This part closes the top of a serving robot's base and ties its two bulkheads together. Measure x/y from the centre of the base, x forward.

- Bulkheads below: M5 at ±70/±74 and ±195/±74.
- Four 20 mm square arch legs pass down at ±248/±74. The bulkheads hold them.
- Cables rise beside the legs, at ±248.5/0, in a bundle way 56 wide. A rubber grommet lines each way; it fits an opening of 16 × 56 with 6 mm corners in 2 mm sheet.
- A 5 mm thick light diffuser is bonded underneath, flush with the base: 540 × 358, corners cut 17 × 49, outer radius 10.
- Side and front covers hang from M4 at 0/±163, ±200/±163 and 222/±102.
- The deck above carries 10 kg. Its posts and grommets need 7.1 mm holes at ±212/±118.
- Circuit boards below fill x −193 to 184, y ±55, and camera screws sit at 196/±20. A technician must reach them from above.

Drinks may run under the deck. Foam dams, 5 high and bonded on top of this part, keep them out of the base: a kerb 6 wide round the opening over the boards, and at each end a seal round the two legs and the cable way. Make 200 a year.

Everything here meets at one level, so a flat plate does the job without a fold. I choose 2 mm S235, laser cut and powder coated against spilt drinks.

The outline repeats the base, 540 × 358 mm with 10 mm corner radii, so the diffuser below ends flush. The central opening is 390 × 116 mm. Its straight edges clear the boards by at least 2 mm, but its 10 mm corners cover the two rearmost board corners by 0.6 mm. The technician moves that board 2 mm forward before lifting it out. A bay 66 mm wide extends it forward to x 203 and uncovers the camera screws. The technician lifts the deck and leaves this plate in place.

The leg windows are 22 mm square, 1 mm clear all round. The plate therefore does not fight the bulkheads over where the arch stands. Bulkhead holes are 6.6 mm for M5, to take up the scatter of folded parts. The two cable ways are 16 × 56 mm with 6 mm corners.

Outline and openings are broken 0.3 mm on both sides, since hands reach through here.

CAD program (CadQuery, mm):

```python
"""Upper frame."""

import cadquery as cq
from math import radians, tan

FRAME_T = 2
EDGE_BREAK = 0.3  # on the cut edges of panels that a hand meets; brushed on the flat blank
CLEAR = {4: 4.5, 6: 6.6}
STANDOFF_D = {4: 7.1}
HALF_L, HALF_W, NOSE_HALF, FACET = 270, 179, 130, 19
SLOPE = tan(radians(FACET))
CORNER_X = HALF_L - (HALF_W - NOSE_HALF) * SLOPE
BELT_Z1 = 349.5
BELT_T = 5
SIDE_SCREW_Y = 163
SIDE_TOP_X = (-200, 0, 200)
NOSE_TOP_SCREW = (222, 102)
DECK_FIX = (212, 118)  # two screws in front and two pins behind
ARCH_R = 82
BEND_X = HALF_L - ARCH_R
RAIL_Y = 74
TOP_SCREWS = (-195, -70, 70, 195)
TUBE = 20
HOOP_R = 60
HOOP_X = BEND_X + HOOP_R
SERVICE_OPENING = (195, 58, 203, 33)
RISER_X = 248.5
RISER_L = 16
RISER_W = 56
RISER_R = 6
SIDES = (1, -1)


def pair(x, y):
    return [(x, y), (x, -y)]


def four(x, y):
    return [(i * x, j * y) for i in SIDES for j in SIDES]


def level(z):
    return cq.Workplane("XY", origin=(0, 0, z))


def holes(spots, d):
    return level(BELT_Z1).pushPoints(spots).circle(d / 2).extrude(FRAME_T)


def windows(spots, length, width, radius):
    return level(BELT_Z1).pushPoints(spots).rect(length, width).extrude(FRAME_T).edges("|Z").fillet(radius)


def base_corners():
    """The plan of the base, anticlockwise from the rear."""
    right = [(-HALF_L, -NOSE_HALF), (-CORNER_X, -HALF_W), (CORNER_X, -HALF_W), (HALF_L, -NOSE_HALF)]
    return right + [(x, -y) for x, y in right[::-1]]


HANGERS = [*((x, s * SIDE_SCREW_Y) for s in SIDES for x in SIDE_TOP_X), *pair(*NOSE_TOP_SCREW)]


def service_opening():
    """The opening over the boards, with a bay over the camera's screws."""
    x, y, bay_x, bay_y = SERVICE_OPENING
    half = [(bay_x, bay_y), (x, bay_y), (x, y), (-x, y)]
    return (
        level(BELT_Z1)
        .polyline(half + [(c[0], -c[1]) for c in half[::-1]])
        .close()
        .extrude(FRAME_T)
        .edges("|Z")
        .filter(lambda e: abs(e.Center().y) > y - 1)
        .fillet(10)
        .edges("|Z")
        .filter(lambda e: abs(e.Center().y) < bay_y + 1)
        .fillet(3)
    )


frame = (
    level(BELT_Z1)
    .polyline(base_corners())
    .close()
    .extrude(FRAME_T)
    .edges("|Z")
    .fillet(2 * BELT_T)
    .cut(service_opening())
    .cut(windows([(s * RISER_X, 0) for s in SIDES], RISER_L, RISER_W, RISER_R))
    .cut(windows(four(HOOP_X, RAIL_Y), TUBE + 2, TUBE + 2, 1))
)

# the outline and the windows are chamfered on both sides; screw holes stay square
frame = frame.faces("|Z").edges().chamfer(EDGE_BREAK)
frame = (
    frame.cut(holes([spot for x in TOP_SCREWS for spot in pair(x, RAIL_Y)], CLEAR[6]))
    .cut(holes(HANGERS, CLEAR[4]))
    .cut(holes(four(*DECK_FIX), STANDOFF_D[4]))
)

result = frame
```
